- Keeps a small motor down in its pod on a toy quadcopter, through flight and falls of 1.5 m.
- Datum: the pod's upper rim, on the motor axis, z up, in mm.
- Pod: rim 11.0 across. Three lugs at 0°, 120° and 240°, 4.4 wide, reach radius 6.3; their undersides lie at z -1.6, and they slope in toward the rim.
- Spokes leave the pod at 60°, 180° and 300°.
- Motor: can 8.5 across, 4.9 g, upper end at z 8.7. A 1.0 shaft turns in its middle at up to 30,000 rpm.
- Propeller hub: starts at z 10.2.
- Pull along the shaft: 0.32 N.
- The can may reach about 85 °C and needs air.
- Must come off by hand for a motor change, without loose fasteners.
- Four per craft, 800,000 a year.

The pod offers three lugs, so I let the cap snap over them. Three stirrups hang from its lower edge, each with two legs and a bar that ends 0.2 under its lug. A bar has to spring out 0.35 mm to pass. The legs are 0.8 thick, and notches behind them free 3.2 mm of length: strain is 1.5 x 0.8 x 0.35 / 3.2² = 4%. PP takes that for a snap opened only now and then.

The roof is 0.8 thick and bears on the can at z 8.7. Its top at 9.5 leaves 0.7 to the hub. A 3.0 hole clears the shaft by 1.0 all round. A short bore 8.6 across centres the can, with a cone below to lead it in.

Three slots across the shoulder, between the stirrups, let the propeller's wash reach the can. All of it moulds without a slide, since the mould reaches down between the legs to form the bars.

CAD program (CadQuery, mm):

```python
"""Motor cap."""

import math
import cadquery as cq

DRAFT = 1.0
LEAD_IN = 0.3
ROOT_R = 0.3
POD_TOP_Z = 21.0
LUG_Z = 19.4
SPOKE_ANGLES = (60, -60)
CAP_R, CAP_SHOULDER_R, CAP_H, CAP_EDGE_R, CAP_HOLE_D = 5.9, 5.4, 9.5, 1.4, 3.0
CAP_WALL, CAP_TOP = 0.8, 0.8
CAP_SLOT_W, CAP_SLOT_FROM, CAP_SLOT_Z, CAP_SLOT_EDGE_R = 1.5, 3.2, 5.4, 0.3
STIRRUP_W, STIRRUP_LEG, STIRRUP_R, STIRRUP_TOP, STIRRUP_BAR = 7.0, 1.0, 7.1, 3.0, 1.1
STIRRUP_ARC, LEG_ARC = math.degrees(STIRRUP_W / STIRRUP_R) + 6, math.degrees(STIRRUP_LEG / CAP_R)
LEG_T, LEG_FREE = 0.8, 1.4  # the skirt is notched behind each leg, so that it bends over 3 mm
LATCH_PLAY = 0.2
STIRRUP_Z = LUG_Z - LATCH_PLAY - STIRRUP_BAR - POD_TOP_Z
MOTOR_D = 8.5


def about_z(body, angle):
    """The body, turned about Z."""
    return body.rotate((0, 0, 0), (0, 0, 1), angle)


def three(body, start_angle=0):
    """Three of a body, evenly spaced about Z."""
    return (about_z(body, start_angle)
            .union(about_z(body, start_angle + 120))
            .union(about_z(body, start_angle + 240)))


def turned(*profile, arc=360):
    """A body of revolution about Z from (radius, z) corners, centred on +X if it is less than a turn."""
    body = cq.Workplane("XZ").polyline(profile).close().revolve(arc, (0, 0, 0), (0, 1, 0))
    return about_z(body, -arc / 2 if arc < 360 else 15)


def cap_room():
    """The room in a motor cap: a lead-in cone, the pilot for the can and the shaft's hole."""
    under, pilot_r = CAP_H - CAP_TOP, MOTOR_D / 2 + 0.05
    return turned((0, 0), (CAP_R - CAP_WALL, 0), (CAP_SHOULDER_R - CAP_WALL + 0.1, under - 2), (pilot_r, under - 0.9),
                  (pilot_r, under), (CAP_HOLE_D / 2, under), (CAP_HOLE_D / 2, CAP_H), (0, CAP_H))


def cap_slots():
    outline = (cq.Sketch().push([(CAP_SLOT_FROM + 2, 0)]).rect(4, CAP_SLOT_W + 0.1)
               .reset().vertices().fillet(0.5))
    slot = (cq.Workplane(cq.Plane((0, 0, CAP_H + 1), (1, 0, 0), (0, 0, -1)))
            .placeSketch(outline)
            .extrude(CAP_H + 1 - CAP_SLOT_Z, taper=DRAFT))
    return three(slot, SPOKE_ANGLES[0])


def on_slot_rim(edge):
    """Whether an edge is where a slot breaks through the outside of the cap."""
    middle = edge.positionAt(0.5)
    at_slot = math.cos(3 * (math.atan2(middle.y, middle.x) - math.radians(SPOKE_ANGLES[0]))) > 0.5
    outside = middle.z > CAP_H - 0.01 or math.hypot(middle.x, middle.y) > CAP_R - 1
    return at_slot and outside and middle.z > CAP_SLOT_Z - 0.1


def stirrup():
    """Two legs and a bar that hangs under a lug of the pod."""
    bottom, bar_top, inside = STIRRUP_Z, STIRRUP_Z + STIRRUP_BAR, CAP_R + 0.05
    bar = turned((inside + LEAD_IN, bottom), (STIRRUP_R, bottom), (STIRRUP_R, bar_top), (inside, bar_top),
                 (inside, bottom + 0.5), arc=STIRRUP_ARC)
    leg = turned((inside, bar_top), (STIRRUP_R, bar_top), (STIRRUP_R - 0.1, STIRRUP_TOP - 1.2), (CAP_R - 0.4, STIRRUP_TOP + 0.2),
                 (CAP_R - 0.4, 0), (inside, 0), arc=LEG_ARC)
    for side in (1, -1):
        bar = bar.union(about_z(leg, side * (STIRRUP_ARC - LEG_ARC) / 2))
    return bar


def leg_reliefs():
    """The notches behind the six legs."""
    back = STIRRUP_R - LEG_T
    notch = turned((MOTOR_D / 2, STIRRUP_Z), (back + 0.03, STIRRUP_Z), (back - 0.05, LEG_FREE - ROOT_R), (back - 0.05 - ROOT_R, LEG_FREE),
                   (MOTOR_D / 2, LEG_FREE), arc=LEG_ARC + 2)
    turn = (STIRRUP_ARC - LEG_ARC) / 2
    return three(notch, turn).union(three(notch, -turn))


room, slots, loop, reliefs = cap_room(), cap_slots(), stirrup(), leg_reliefs()
cap = (
    turned((0, 0), (CAP_R, 0), (CAP_SHOULDER_R, CAP_H), (0, CAP_H))
    .edges(">Z").fillet(CAP_EDGE_R)
    .cut(slots)
    .edges().filter(on_slot_rim).fillet(CAP_SLOT_EDGE_R)
    .union(three(loop))
    .cut(room)
    .cut(reliefs)
)

result = cap
```
